Left wall of a six-wheeled vehicle's hull, out in the rain; 12 a year. x runs aft from the middle axle, z up from the ground, mm.
- Silhouette (-505,307), (-366,168), (538,168), (538,450), (-380,450), (-505,374); room 15 thick.
- Outside, arm brackets start at x -215 (running forward), -215 and 195 (aft). From each start: pivot bearing 25x37x7 at 24.3, z 205.5, 3.4 kN; 5 mm dowels at 9, z 236/286; M6 at 9, z 247/261/275; 10, z 393; 32, z 333; 47/69, z 429.
- Screws from outside: M6 x -493/-471, z 316/360; M5 x 179/529, z 235/320/400; M4 x 230/330/450, z 444.
- From inside: M5 x -338/-88/165/510, z 384/414; x -129/-113/125/141, z 432 (handle, 600 N).
- Inside, 600 W resistor: M4 x 348.5/413.5, z 395.
- Edge M5: belly x -340/-275/-155/-60/40/140/260/350/440/520; nose 20/88/156 downslope from (-503,305).
- Equipment M6: (-429,401), (-363,400), (-173,340).

Nearly everything on the vehicle screws to this wall, so I want one stiff plate with accurate holes: 12 mm 6061, milled. That thickness holds the 7 mm bearing with a 5 mm shoulder behind it, bored to 32 so that it meets only the outer ring. The 3.4 kN on a 37 x 7 seat is about 13 MPa. It also takes an M5 thread in the middle of its edge with 3.5 mm of metal on either side.

Elsewhere the thickness is wasted, so 35 pockets go in from the inside and leave a 2 mm skin. The outside stays closed to rain. The lowest pockets begin 16 mm above the bottom edge, because the tapping holes for the belly screws reach 12.6 mm up.

The heads of through screws, and one nut at each arm bracket, are sunk from whichever side the fitting isn't on. The metal behind the resistor stays solid, to spread its heat and hold its 8 mm threads.

The model, in CadQuery:

```python
"""Left side plate. x is the brief's x and y is the brief's z, up from the ground; z = 0 is the inner face, and z runs outward."""

import math
import cadquery as cq

PITCH = {3: 0.5, 4: 0.7, 5: 0.8, 6: 1, 8: 1.25}
TAP_DRILL = {3: 2.5, 4: 3.3, 5: 4.2, 6: 5, 8: 6.8}
CLEARANCE = {3: 3.4, 4: 4.5, 5: 5.5, 6: 6.6}
COUNTERBORE = {4: 8, 5: 9.5, 6: 11}
HEAD_SUNK = 0.5  # a cap head lies this far under the face
DOWEL_FREE = 5.02
DOWEL_ROOM = 1
LEAD_IN = 0.5
SIDE_T = 12
NOSE_X, TAIL_X, BROW_X = -505, 538, -380
BELLY_Z, CHIN_Z, NOSE_Z, DECK_Z = 168, 305, 374, 450
NOSE_SLOPE = 45
CHIN_X = -503
KEEL_X = CHIN_X + (CHIN_Z - BELLY_Z) / math.tan(math.radians(NOSE_SLOPE))
NOSE_SCREWS = (20, 88, 156)  # down the slope
SKIN, POCKET_R = 2, 5  # what a lightening pocket leaves; its corners
REAR_COLUMNS = [(246, 332), (338, 424), (430, 500)]
BAY_COLUMNS = [(-77, -17), (-7, 50), (60, 117), (126, 151)]
SIDE_POCKETS = {
    (368, 421): [(-323, -261), (-190, -149), (-139, -107), *BAY_COLUMNS],
    (305, 358): [(-450, -373), (-355, -303), (-295, -277), (-165, -148), (-139, -87), *BAY_COLUMNS],
    (366, 421): REAR_COLUMNS[::2],  # they end below the shock mount's screws, and the brake resistor sits between them
    (260, 360): [*REAR_COLUMNS[:2], (430, 517)],
    (260, 297): [(-432, -361), (-355, -238), (-192, -85), (-79, 38), (44, 168)],
    (184, 254): [(-364, -266), (-164, -85), (-79, 38), (44, 168), *REAR_COLUMNS[:2], (430, 517)],
}
BROW_POCKETS = [[(-417, 368), (-373, 368), (-373, 421), (-398, 421), (-417, 408)], [(-464, 368), (-426, 368), (-426, 384), (-440, 392), (-464, 378)]]
PAYLOAD_HOLES = [(-429, 401), (-363, 400), (-173, 340)]  # M6 for equipment: two counterbored, one tapped
BEAM_X, BEAM_Z, BEAM_SLOT = (-493, -471), (316, 360), (5, 3)  # a slot links each pair of counterbores: wide, deep
BEAM_SCREWS = [(x, z) for x in BEAM_X for z in BEAM_Z]
BELLY_SCREWS = (-340, -275, -155, -60, 40, 140, 260, 350, 440, 520)
WALL_T, WALL_X, TAIL_PLATE_X = 10, 174, 524  # front faces of the bay wall and the tail plate
WALL_SCREWS = (235, 320, 400)
DECK_T = 12
GUSSET_X = (-338, -88, 165, 510)
GUSSET_SCREWS = (384, 414)
HANDLE_X = 6
HANDLE_SPAN = 144
HANDLE_FOOT = 34
HANDLE_SCREWS = [(way * (HANDLE_SPAN - HANDLE_FOOT / 2) + step, 432) for way in (-1, 1) for step in (-8, 8)]
REAR_DECK_SCREWS = (230, 330, 450)
TYRE_D = 330
REACH = 215
AXLE_Z = TYRE_D / 2
FRONT_BRACKET, REAR_BRACKET = -215, 195
STATIONS = {"front": (FRONT_BRACKET, -1), "middle": (FRONT_BRACKET, 1), "rear": (REAR_BRACKET, 1)}  # the front arms lead, the others trail
ARM_L, ARM_DROP = 195, 12
PIVOT_U, PIVOT_Z = REACH - ARM_L * math.cos(math.radians(ARM_DROP)), AXLE_Z + ARM_L * math.sin(math.radians(ARM_DROP))
FLANGE_T = 12
FLANGE_SCREW = (10, 393)
FLANGE_BOLT = (32, 333)
NUT_POCKET = (16, 5.5)
RIGGER_T = 18
RIGGER_SCREWS = (247, 261, 275)
ROOT_DOWELS = (236, 286)
DOWEL_SUNK = 10
ROOT_DOWEL_L = 30
PIVOT_SHIM = (32, 36.8, 0.5)  # bore, outside and thickness of a shim at the pivot's other bearing; this plate has none, and takes only the bore, for its shoulder
MOUNT_SCREW = 11
MOUNT_SCREW_Z = 429
EYE_TOP = (58, 420)
BEARINGS = {"6801": (12, 21, 5), "6901": (12, 24, 6), "6805": (25, 37, 7)}
PIVOT_SEAT = BEARINGS["6805"][1] + 0.01
UNIT_FOOT = 7.5
RESISTOR, RESISTOR_AT = (50, 56, 24), (381, 395)  # one on each side plate, which takes its heat


def polar(radius, angle):
    return radius * math.cos(math.radians(angle)), radius * math.sin(math.radians(angle))


def drilled(body, face, spots, d, depth=None):
    """Plain holes, right through if no depth is given."""
    return body.copyWorkplane(face).pushPoints(spots).hole(d, depth)


def tapped(body, face, spots, m, depth):
    body = drilled(body, face, spots, m, depth)
    return drilled(body, face, spots, TAP_DRILL[m], depth + 2 * PITCH[m])


def counterbored(body, face, spots, m):
    return body.copyWorkplane(face).pushPoints(spots).cboreHole(CLEARANCE[m], COUNTERBORE[m], m + HEAD_SUNK)


def pivot_seat(body, face, spots):
    """An H7 seat for a 6805 bearing with its lead-in, and behind it a shoulder that meets the outer ring only."""
    body = body.copyWorkplane(face).pushPoints(spots).cboreHole(PIVOT_SHIM[0], PIVOT_SEAT, BEARINGS["6805"][2])
    return body.faces(">Z").edges("%CIRCLE").chamfer(LEAD_IN)


def box_outline(xs, ys):
    return [(xs[0], ys[0]), (xs[1], ys[0]), (xs[1], ys[1]), (xs[0], ys[1])]


def at_stations(spots):
    """A bracket's (u, z) holes as (x, z) on the side plate."""
    return [(back + way * u, z) for back, way in STATIONS.values() for u, z in spots]


def on_slope(run):
    return CHIN_X + polar(run, NOSE_SLOPE)[0], CHIN_Z - polar(run, NOSE_SLOPE)[1]


def from_inside(spots):
    """(x, z) holes on the inner face's workplane, whose y points down."""
    return [(x, -z) for x, z in spots]


RIGGER_HOLES = [(RIGGER_T / 2, z) for z in RIGGER_SCREWS]
DOWEL_HOLES = [(RIGGER_T / 2, z) for z in ROOT_DOWELS]
MOUNT_HOLES = [(EYE_TOP[0] + way * MOUNT_SCREW, MOUNT_SCREW_Z) for way in (-1, 1)]
GUSSET_HOLES = [(x, z) for x in GUSSET_X for z in GUSSET_SCREWS]
HANDLE_HOLES = [(HANDLE_X + x, z) for x, z in HANDLE_SCREWS]
WALL_HOLES = [(x + WALL_T / 2, z) for x in (WALL_X, TAIL_PLATE_X) for z in WALL_SCREWS]
REAR_DECK_HOLES = [(x, DECK_Z - DECK_T / 2) for x in REAR_DECK_SCREWS]
RESISTOR_HOLES = [(RESISTOR_AT[0] + way * (RESISTOR[0] / 2 + UNIT_FOOT), RESISTOR_AT[1]) for way in (-1, 1)]

# workplanes of the drilled faces, each facing out of the plate
SLOPE_COS, SLOPE_SIN = polar(1, NOSE_SLOPE)
OUTER = cq.Workplane("XY", origin=(0, 0, SIDE_T))
INNER = cq.Workplane(cq.Plane(origin=(0, 0, 0), xDir=(1, 0, 0), normal=(0, 0, -1)))
BELLY = cq.Workplane("XZ", origin=(0, BELLY_Z, SIDE_T / 2))
NOSE = cq.Workplane(cq.Plane(origin=(CHIN_X, CHIN_Z, SIDE_T / 2), xDir=(SLOPE_COS, -SLOPE_SIN, 0), normal=(-SLOPE_SIN, -SLOPE_COS, 0)))

plate = (
    cq.Workplane("XY")
    .polyline([on_slope((NOSE_X - CHIN_X) / SLOPE_COS), (KEEL_X, BELLY_Z), (TAIL_X, BELLY_Z), (TAIL_X, DECK_Z), (BROW_X, DECK_Z), (NOSE_X, NOSE_Z)])
    .close()
    .extrude(SIDE_T)
)

cells = [box_outline(column, row) for row, columns in SIDE_POCKETS.items() for column in columns]
pockets = cq.Workplane("XY")
for corners in cells + BROW_POCKETS:
    pockets = pockets.polyline(corners).close()
plate = plate.cut(pockets.extrude(SIDE_T - SKIN).edges("|Z").fillet(POCKET_R))

plate = pivot_seat(plate, OUTER, at_stations([(PIVOT_U, PIVOT_Z)]))
plate = drilled(plate, OUTER, at_stations(DOWEL_HOLES), DOWEL_FREE, ROOT_DOWEL_L - DOWEL_SUNK - FLANGE_T + DOWEL_ROOM)
plate = counterbored(plate, OUTER, BEAM_SCREWS, 6)
plate = (
    plate.copyWorkplane(OUTER)
    .pushPoints([(sum(BEAM_X) / 2, z) for z in BEAM_Z])
    .rect(BEAM_X[1] - BEAM_X[0], BEAM_SLOT[0])
    .cutBlind(-BEAM_SLOT[1])
)
plate = counterbored(plate, OUTER, WALL_HOLES, 5)
plate = counterbored(plate, OUTER, REAR_DECK_HOLES, 4)
plate = counterbored(plate, INNER, from_inside(at_stations([FLANGE_SCREW, *RIGGER_HOLES, *MOUNT_HOLES])), 6)
plate = plate.copyWorkplane(INNER).pushPoints(from_inside(at_stations([FLANGE_BOLT]))).cboreHole(CLEARANCE[6], *NUT_POCKET)
plate = counterbored(plate, INNER, from_inside(GUSSET_HOLES + HANDLE_HOLES), 5)
plate = counterbored(plate, OUTER, PAYLOAD_HOLES[:2], 6)
plate = drilled(plate, INNER, from_inside(PAYLOAD_HOLES[2:]), 6)
plate = tapped(plate, INNER, from_inside(RESISTOR_HOLES), 4, 8)
plate = tapped(plate, BELLY, [(x, 0) for x in BELLY_SCREWS], 5, 11)
plate = tapped(plate, NOSE, [(run, 0) for run in NOSE_SCREWS], 5, 10)

result = plate
```
